- Purpose: guide and lock the slide that carries a track's front idler wheels, and take the thrust that tensions the track.
- Datum: the slide's axis, which runs fore and aft midway between two side plates. The plates' inner faces are 122 mm apart.
- The slide is 26 mm high and 30 mm wide. It must move freely when unlocked and never turn.
- An M12 adjusting screw presses rearward on this part's front face, 23 mm above the axis.
- An M10 × 50 lock screw comes in from each side, level with the axis, and must end flush with the plates' outer faces. The plates are 4 mm thick.
- Each plate has four holes for M5 screws on a 30 mm circle round its lock screw: straight above, below, ahead and behind.
- Load: up to 2,000 N along the slide.
- Sand and salt water reach it. 24 a year.

A rectangular window stops the slide from turning, which a round bore wouldn't. The block is sawn from aluminium flat bar to 122 mm, so it also ties the two plates together. It is drilled in a jig, broached and anodised.

The window is 26.2 × 30.2 mm, for 0.2 mm of total play each way, and guides the slide over 40 mm. The block reaches 30 mm above the axis but only 20 mm below, because the M12 screw needs solid metal up to 29 mm. There its 8.5 mm flat point presses with 2,000 / 57 = 35 MPa.

Each lock screw passes a plain 11 mm hole, 22 mm deep, then about 24 mm of thread before it meets the slide. That is over twice its diameter in aluminium. The M5 threads are 14 mm deep for the same reason.

The part in CadQuery (millimetres):

```python
"""Tension block. x runs along the slide's axis, y points up, and z runs across from plate to plate, so DOWN here is sideways."""

import cadquery as cq

PITCH = {3: 0.5, 4: 0.7, 5: 0.8, 6: 1, 8: 1.25, 10: 1.5, 12: 1.75, 16: 2}  # ISO 261 coarse
CLEAR = {3: 3.2, 4: 4.5, 5: 5.5, 6: 6.6, 8: 9, 10: 11, 12: 12.3}  # clearance holes

PLATE_IN = 61
BLOCK_W = 40
BLOCK_SCREW_R = 15
LOCK_SCREW = (10, 50)
BLOCK_H = 50
ROD = (26, 30)
ROD_PLAY = 0.2


def tapped(work, d, depth, radius, count):
    """A blind thread, with its core hole three pitches deeper."""
    core = round(d - PITCH[d] + 0.01, 1)
    return (
        work.polarArray(radius, 0, 360, count)
        .hole(d, depth)
        .polarArray(radius, 0, 360, count)
        .hole(core, depth + 3 * PITCH[d])
    )


block = (
    cq.Workplane("XY")
    .box(BLOCK_W, BLOCK_H, 2 * PLATE_IN)
    .translate((0, (BLOCK_H - BLOCK_W) / 2, 0))
    .cut(cq.Workplane("XY").box(BLOCK_W, ROD[0] + ROD_PLAY, ROD[1] + ROD_PLAY))
)
for end in (">Z", "<Z"):
    block = (
        block.faces(end)
        .workplane(origin=(0, 0, 0))
        .pushPoints([(0, 0)])
        .hole(CLEAR[10], 22)
        .pushPoints([(0, 0)])
        .hole(LOCK_SCREW[0], PLATE_IN)
    )
    block = tapped(block, 5, 14, BLOCK_SCREW_R, 4)

result = block
```
